Each leg of a 3.1 kg walking robot ends in a flat plastic tongue, 7 mm wide, 5 mm thick and 14 mm long, with a barb on each edge that makes it about 8 mm wide at 6 mm from its end. Design the foot that goes on it and grips smooth indoor floors while the shin leans up to 25 degrees either way; it carries about 8 N in walking, must stay on when the leg lifts, and must come off by hand when worn. The yearly need is 1,200.

Grip on smooth floors calls for rubber, and a foot that is pulled off by hand should need no screw or glue. I mould it in natural rubber, with a core for the pocket.

The pocket is 6.4 x 4.4 mm, so the tongue stretches it by 0.6 mm both ways, and the barbs stretch it further near the end. That holds the cap on when the leg lifts. The pocket is 14 mm deep and takes the whole tongue.

Outside, the cap is a 12 mm cylinder, 19 mm long in all, with a half-ball of 6 mm radius at its end. A leaning shin rolls on the ball, so the contact stays round at 25 degrees, where a flat sole would stand on its edge.

5 mm of rubber lies under the tongue's end as cushion and wear stock. At the pocket's corners the wall is about 2 mm before stretching.

The model, in CadQuery:

```python
"""Foot cap. Its mouth lies on z = 0."""

import math

import cadquery as cq

PLATE = 5  # black plastic sheet
FOOT_R = 6
FOOT_L = 19
TONGUE_W = 7
TONGUE_IN = 14
FOOT_GRIP = 0.6

ARC_MID = FOOT_R * math.sqrt(0.5)

cap = (
    cq.Workplane("XZ")
    .moveTo(0, 0)
    .lineTo(FOOT_R, 0)
    .lineTo(FOOT_R, FOOT_L - FOOT_R)
    .threePointArc((ARC_MID, FOOT_L - FOOT_R + ARC_MID), (0, FOOT_L))
    .close()
    .revolve(360, (0, 0), (0, 1))
)
tongue = cq.Workplane("XY").rect(TONGUE_W - FOOT_GRIP, PLATE - FOOT_GRIP).extrude(TONGUE_IN)

result = cap.cut(tongue)
```
